A robot's swinging arm sits outside a sealed housing, and its gearbox inside. This piece joins them through the wall. Distances run along the shoulder axis from the arm's face.

- Arm: 44 H7 bore, six 9 mm holes on a 63 mm circle, and a 6 mm dowel hole on that circle midway between two of them.
- Gearbox output face at 22 mm: 80 mm across, 40 H7 pilot 6 mm deep, six M8 threads and a 6 H7 dowel hole in the same pattern.
- A rotary seal for an 80 mm shaft touches at 16 to 17 mm. The piece is pushed into it from the arm's side. The wall's passage is 94 mm.
- Torque peaks at 204 N m, reversing, at up to 600 degrees per second. The overhung load also tilts the joint with up to 210 N m.
- Dust and splashes reach the seal.
- 900 a year.

The arm must run true to the gearbox, and the seal must run true to both. One turned piece does this, with both spigots and the seal's track cut in one chucking. I choose 7075-T6, because steel would be nearly three times as heavy. Bare, it has about 150 HB, where a seal's track needs 45 HRC, or about 420 HB, and dust would groove it. Hard anodising can be as soft as 300 HV on this alloy, or 30 HRC. So the track and its chamfer get 0.05 mm of chemical nickel, which has about 500 HV, or 49 HRC, as it leaves the bath. It isn't baked harder, as that would soften the aluminium. The track is turned to 79.9 mm, plated with the rest masked, and polished to Ra 0.2 to 0.8, to end at 80 mm. The nickel grows evenly, so the track stays as true as it was cut. The wear of the track is still to be tested.

The body is 80 mm across and 22 mm long. Its 5 mm spigots are 43.96 and 39.96 mm, to slide into their H7 bores. At the gearbox end a chamfer 2.5 mm long and 1 mm deep spreads the seal's lip as the hub goes in.

Six 9 mm holes let the arm's M8 screws pass through to the gearbox. At 31.5 mm radius, 204 N m is 6.5 kN of sliding force. Six screws at 15 kN each, with a friction of 0.12, hold 10.8 kN. A 6 mm hole right through takes one dowel for both joints. Tilting adds at most 2 x 210 / (6 x 0.0315) = 2,200 N to a screw.

A 28 mm bore runs through the piece. Through it and the screw holes, splashes could reach the gearbox joint, which lies behind the seal's lip, so both faces are set on anaerobic sealant.

CAD program (build123d, mm):

```python
"""Arm hub. z runs along the shoulder axis from the arm's middle plane toward the gearbox; the arm's face lies at z = 25."""

import math
from build123d import *

BEAM_W = 50
ROOT_BORE = 44
HUB_D, HUB_END_T, HUB_SCREW_R, HUB_DOWEL_TURN = 80, 47, 31.5, 30  # HUB_D is measured over the seal track's 0.05 mm of nickel
OUTPUT_PILOT = 40
PLAY = 0.04  # comes off each spigot
CLEAR = {3: 3.4, 4: 4.5, 5: 5.5, 6: 6.6, 8: 9}


def polar(r, degrees):
    return r * math.cos(math.radians(degrees)), r * math.sin(math.radians(degrees))


def circle_of(r, count, first=0):
    return [polar(r, first + k * 360 / count) for k in range(count)]


HUB_SCREWS = circle_of(HUB_SCREW_R, 6)
HUB_DOWEL = polar(HUB_SCREW_R, HUB_DOWEL_TURN)
HUB_BORE, HUB_SPIGOT = 28, 5


def hub_outline():
    """(radius, z) from the arm's end to the reducer's; the long chamfer leads the hub into its seal."""
    arm, out, r, z0, z1 = (ROOT_BORE - PLAY) / 2, (OUTPUT_PILOT - PLAY) / 2, HUB_D / 2, BEAM_W / 2, HUB_END_T
    return [(arm - 0.8, z0 - HUB_SPIGOT), (arm, z0 - HUB_SPIGOT + 0.8), (arm, z0), (r - 0.5, z0), (r, z0 + 0.5), (r, z1 - 2.5), (r - 1, z1), (out, z1), (out, z1 + HUB_SPIGOT - 0.8), (out - 0.8, z1 + HUB_SPIGOT)]


with BuildPart() as part:
    with BuildSketch(Plane.XZ):
        Polygon((HUB_BORE / 2, BEAM_W / 2 - HUB_SPIGOT), *hub_outline(), (HUB_BORE / 2, HUB_END_T + HUB_SPIGOT), align=None)
    revolve(axis=Axis.Z)
    with Locations(*HUB_SCREWS):
        Hole(CLEAR[8] / 2)
    with Locations(HUB_DOWEL):
        Hole(3)

result = part.part
```
